- Raised floor on the aft deck of a small uncrewed boat; customers stand their instruments on it.
- Datum: the centre of the aft hatch, which it surrounds.
- Below: a flat plastic deck with a 430 mm square opening, corners R30. A 2 mm adhesive bed runs in a band 30 to 60 mm inside the outer edge, and in a ring 476 mm square round the opening.
- Round it: a metal trim 3 mm thick. The trim's outside is 995 long, from 600 ahead of the datum to 395 behind it; 698 wide forward and 766 aft. Allow 0.2 mm of play.
- The trim's upright leg covers 12 mm below the top face; its flat leg, 30 wide from the trim's outside, is bonded on the top face.
- Load: 50 kg, 445 mm ahead of the datum; 1470 N when the boat slams at 3 g.
- On top, round the opening: a metal flange 3 mm thick, 550 wide and 560 long, centred on the datum and bonded down. It carries the hatch's coaming and lid.
- Spray, sun, wet boots; a mat covers the rest of the top.
- Twenty a year.

A flat board with one opening is laser work, and plywood is stiff for its weight and takes adhesive on both faces. I varnish it because its edges would otherwise drink water under the trim.

The load stands between the front band of adhesive and the ring round the hatch, a span of 302 mm. With 1470 N at mid-span, spread over 300 mm of width, 12 mm plywood sees 1470 × 302 / 4 / 7200 = 15 MPa, well inside its strength. That thickness also fills the trim's leg.

The outline sits 3.2 mm inside the trim's outer faces: 988.6 mm long, widening from 692 to 759 mm. The opening repeats the deck's, 430 mm square with 30 mm corners, so nothing catches when equipment is lifted out. There are no screw holes; everything on it is bonded, and no water gets into the wood that way.

CAD program (CadQuery, mm):

```python
"""Platform."""

import math
import cadquery as cq

HATCH_Y = (140, 995)
OPENING, OPENING_R = 430, 30
SHEET = 3  # thickness of the trim
PLATFORM_Y, PLATFORM_HALF, PLATFORM_T = (395, 1390), (349, 383), 12
PLATFORM_TAPER = math.degrees(math.atan((PLATFORM_HALF[1] - PLATFORM_HALF[0]) / (PLATFORM_Y[1] - PLATFORM_Y[0])))


def platform_corners(inset):
    """Corners of an outline that far inside the trim's outer faces, from the middle of the aft hatch."""
    slope = math.tan(math.radians(PLATFORM_TAPER))
    rows = [(half + way * inset * slope - inset * math.hypot(1, slope), y + way * inset - HATCH_Y[1]) for half, y, way in zip(PLATFORM_HALF, PLATFORM_Y, (1, -1))]
    return [*rows, *[(-x, y) for x, y in rows[::-1]]]


opening = cq.Workplane("XY").rect(OPENING, OPENING).extrude(PLATFORM_T).edges("|Z").fillet(OPENING_R)

platform = (
    cq.Workplane("XY")
    .polyline(platform_corners(SHEET + 0.2))
    .close()
    .extrude(PLATFORM_T)
    .cut(opening)
)

result = platform
```
